To pan a camera head, a small gearmotor rides round a fixed gear. Please design the gear on the motor's shaft.

The fixed gear has 54 teeth, module 1, 20° pressure angle, and hardened flanks. The axes are 36 mm apart. Measured down from the motor's mounting face, the shaft is 6 mm in diameter and 17 long, with a 0.5 mm flat from 4 mm on. A sheet lies down to 5, the fixed gear runs from 13 to 18, and the base plate begins at 19.

The head needs up to 6 N m, and moves back and forth all day, indoors, with little grease. The cameras' aim suffers from play. It must come off with a hex key. Sixty a year.

A centre distance of 36 mm with 54 teeth of module 1 leaves 18 teeth, a ratio of 3. The motor shaft thus sees up to 2 N m, and a tooth 2/0.009 = 222 N. Over the 5 mm of shared face that bends the root with about 222/(5 × 1 × 0.31) = 143 MPa, which C45 bears easily. Wear is the greater worry, so the teeth are induction-hardened.

The toothed part is 6 mm wide, half a millimetre more than the fixed gear on each side, so small errors in height cost no contact. It stays 0.5 mm off the base plate. Teeth are thinned by only 0.06 mm, for little play.

Above the teeth a 12 mm hub, 6.5 long, carries an M4 × 4 set screw that bears on the shaft's flat. It ends 1 mm below the sheet. 2 N m is 2/0.003 = 667 N at the shaft's surface, and an M3 holds only about 700 N there, so it would work loose as the head moves back and forth. The M4, with medium thread locker, holds about 1600 N, 2.4 times the load. The blank is turned and reamed to 6 mm, tapped, and then hobbed.

The model, in build123d:

```python
"""Pinion. z points up along the motor's shaft; the motor's mounting face lies at z = -13."""

import math
from build123d import *

CUT = Mode.SUBTRACT
PAN_MODULE = 1
PINION_TEETH = 18
PAN_GEAR_Z = (-31, -26)
PAN_BACKLASH = 0.06
PITCH = {2: 0.4, 2.5: 0.45, 3: 0.5, 4: 0.7, 5: 0.8, 6: 1, 8: 1.25}  # ISO metric coarse


def polar(r, angle):
    return r * math.cos(math.radians(angle)), r * math.sin(math.radians(angle))


def facing(at, way, x=None):
    """A place whose z points along way."""
    return Location(Plane(at, x_dir=x, z_dir=way) if x else Plane(at, z_dir=way))


SIDES = (-1, 1)
RIGHT = (1, 0, 0)


def disc(d, at=(0, 0)):
    return Face(Wire.make_circle(d / 2)).moved(Pos(*at))


def prism(sketch, z0, z1, mode=Mode.ADD, plane=Plane.XY):
    """Extrudes a sketch on the plane from z0 to z1."""
    return extrude(sketch.moved(plane.offset(z0).location), z1 - z0, dir=plane.z_dir, mode=mode)


def turned(profile, mode=Mode.ADD):
    """Revolves (diameter, z) corners about z; a third number chamfers that corner."""
    corner, points = [Vector(p[0] / 2, 0, p[1]) for p in profile], []
    for k, p in enumerate(profile):
        near = (corner[k - 1], corner[(k + 1) % len(corner)])
        points += [corner[k] + (q - corner[k]).normalized() * p[2] for q in near] if len(p) > 2 else [corner[k]]
    add(Solid.revolve(Face(Wire.make_polygon(points)), 360, Axis.Z), mode=mode)


def tapped(places, d, depth, through=False):
    """Thread at its major diameter; a blind one is drilled three pitches deeper."""
    core, bottom = d - PITCH[d], -depth - 3 * PITCH[d]
    with Locations(*places):
        turned([(0, 0), (d, 0), (d, -depth), *([(0, -depth)] if through else [(core, -depth), (core, bottom), (0, bottom)])], CUT)


def gear_outline(module, teeth, backlash):
    """Involute teeth of 20 degrees; a tooth lies on +x."""
    r, pressure = module * teeth / 2, math.radians(20)
    base, root, tip = r * math.cos(pressure), r - 1.25 * module, r + module

    def half_angle(radius):
        roll = math.acos(min(base / radius, 1))
        return math.degrees((math.pi * module / 2 - backlash) / (2 * r) + math.tan(pressure) - pressure - math.tan(roll) + roll)

    low = max(base, root)
    radii, edges = (low, (low + tip) / 2, tip), []
    for k in range(teeth):
        mid, step = 360 * k / teeth, 360 / teeth
        up, down = ([polar(q, mid + s * half_angle(q)) for q in radii] for s in SIDES)
        edges += [Edge.make_three_point_arc(*up), Edge.make_line(up[2], down[2]), Edge.make_three_point_arc(*down[::-1])]
        gap = [polar(root, mid + half_angle(low)), polar(root, mid + step - half_angle(low))]
        run = [down[0], *gap, polar(low, mid + step - half_angle(low))] if low > root else gap
        edges += [Edge.make_line(a, b) for a, b in zip(run, run[1:])]
    return Face(Wire(edges))


PINION_GRUB = facing((6, 0, -22.5), RIGHT)
PINION_Z = (PAN_GEAR_Z[0] - 0.5, PAN_GEAR_Z[1] + 0.5)


def pinion_blank():
    outside = PAN_MODULE * (PINION_TEETH + 2)
    with BuildPart() as part:
        turned([(6, PINION_Z[0]), (outside, PINION_Z[0]), (outside, PINION_Z[1]), (12, PINION_Z[1]), (12, -19, 0.3), (6, -19, 0.3)])
        tapped([PINION_GRUB], 4, 4, True)  # an M3 would work loose
    return part.part


with BuildPart() as part:
    add(pinion_blank())
    prism(disc(30) - gear_outline(PAN_MODULE, PINION_TEETH, PAN_BACKLASH), *PINION_Z, CUT)

result = part.part
```
